A work light has to stand in front and to one side of the electronics box of a vineyard robot, and this part holds it there. The box's upright wall has two clearance holes for M4 at one height, 24 mm apart, reached with a driver from inside. Taking the outer hole as datum, the lamp's two M4 threads lie 45 and 78 mm further outboard at the same height, and its back is 79 mm in front of the wall. The lamp weighs 110 g and ends 125 mm outboard of the datum, where a cane may catch it with 100 N, forwards or backwards. The rim of a hood passes 14 mm above the holes. Expect rain and mud, and make 60 a year.

Wall and lamp back are parallel, 79 mm apart and offset sideways, so a strip folded into a Z joins them with two bends. It is laser-cut from mild steel, tumbled and powder-coated.

The cane sets the thickness. Caught forwards at the lamp's far end, 100 N × 125 mm = 12.5 Nm reaches the outer hole on the wall. There the strip is 22 mm wide less a 5.4 mm hole. At 5 mm thick that gives 181 MPa, under the 235 MPa yield of S235; at 4 mm it would be 282 MPa and the strip would bend.

The 22 mm width reaches 11 mm above the holes and stays 3 mm under the hood's rim. Both bends have a 5 mm inside radius, equal to the sheet.

The wall tab takes two M4 clinch nuts, so the screws go in from inside the box and nobody has to hold a nut outside. The lamp tab has plain 4.5 mm holes.

The part in build123d (millimetres):

```python
"""Light bracket. A Z between the electronics box's front wall and the work light; the web lies along y.
The origin is on the web's outboard face, level with the holes and midway between wall and lamp: 25 mm outboard of the outer wall hole
and 39.5 mm in front of the wall. x points down, y toward the wall, z inboard.
The TRAY_ and LIGHT_ constants are places on the robot, where outboard is toward -x and forward toward -y."""

import math
from build123d import *

CLEAR = {3: 3.4, 4: 4.5, 5: 5.5, 6: 6.6, 8: 9}
CLINCH_HOLE = {3: 4.2, 4: 5.4, 5: 6.4}
LIGHT_AT = (-180, -307, 330)
TRAY_FRONT = -228
LIGHT_WEB_X = -152
LIGHT_FOOT_X = (-127, -103)
LIGHT_HEAD_X = (-172, -205)
BRACKET_T = 5


def fold(plane, a, b, angle, t, r):
    """Adds a bend along the edge a-b of the sheet on plane, and gives the plane of the next face, which lies to the left of a-b."""
    a, b = plane.from_local_coords(a), plane.from_local_coords(b)
    edge = Plane((a + b) / 2, x_dir=b - a, z_dir=plane.z_dir)
    axis = Axis(edge.origin + edge.z_dir * (t + r if angle > 0 else -r), edge.x_dir * math.copysign(1, angle))
    add(Solid.revolve(Face(Wire.make_polygon([a, b, b + edge.z_dir * t, a + edge.z_dir * t])), abs(angle), axis))
    turn = Axis((0, 0, 0), axis.direction)
    return Plane(axis.position + (edge.origin - axis.position).rotate(turn, abs(angle)), x_dir=edge.x_dir, z_dir=edge.z_dir.rotate(turn, abs(angle)))


def flange(plane, a, b, angle, length, t, r):
    """Adds a bend and a plain flange, and gives the flange's plane."""
    face = fold(plane, a, b, angle, t, r)
    with BuildSketch(face) as sketch:
        Rectangle(math.dist(a, b), length, align=(Align.CENTER, Align.MIN))
    extrude(sketch.sketch, t)
    return face


half = (TRAY_FRONT - LIGHT_AT[1]) / 2 - 2 * BRACKET_T
with BuildPart() as bracket:
    with BuildSketch():
        Rectangle(22, 2 * half)
    extrude(amount=BRACKET_T)
    for s, screws, d, root in ((1, LIGHT_FOOT_X, CLINCH_HOLE[4], 2 * BRACKET_T), (-1, LIGHT_HEAD_X, CLEAR[4], BRACKET_T)):
        out = [abs(x - LIGHT_WEB_X) - root for x in screws]
        tab = flange(Plane.XY, (-11 * s, half * s), (11 * s, half * s), 90 * s, max(out) + 10, BRACKET_T, BRACKET_T)
        with Locations(tab), Locations(*((0, y) for y in out)):
            Hole(d / 2, BRACKET_T)

result = bracket.part
```
